Behind each drive wheel of a cleaning robot, two thin plastic covers meet at a level joint, one above the other, with nothing behind them. Someone's knee would push them in. A support is needed between frame and covers.

- Datum: the frame rail's outer face, at the height of the joint.
- The covers' inner faces lie 106 mm out from the rail; the support must back both covers, and may not rub on them at rest.
- The wheel, 200 mm in diameter, has its axle 98 mm below the joint and 102 mm ahead of the support's front face. It throws water.
- Push: 200 N inward.
- The rail is steel and can be welded.
- 600 a year.

A push from outside runs straight along the support, so a flat strip standing out from the rail works as a short column. I cut it from 3.04 mm S235, 36 mm high and 105 mm long, and weld its end to the rail; it is powder-coated with the frame. As a column fixed at one end it would buckle at π² × 210,000 × 84 / (4 × 105²), about 4 kN, far over 200 N.

The height puts 18 mm behind each cover. The length stops 1 mm short of them, so they don't rub but meet steel almost at once. Its lower front edge stays about 30 mm clear of the tyre. There are no holes and no bends, and one piece serves both sides of the robot.

CAD program (CadQuery, mm):

```python
"""Heel stay, drawn on end: z = 0 is the rail's outer face and z points out to the covers; y = 0 is the height of the joint, and x runs rearward from the front face."""

import cadquery as cq

PLATE = 3.04
HEAVY = 4.76
WALL = 4
HALF = 300
RAIL_X = 185
HEEL_HIGH = 36

result = cq.Workplane("XY").box(
    PLATE, HEEL_HIGH, HALF - WALL - 1 - RAIL_X - HEAVY, centered=(False, True, False)
)
```
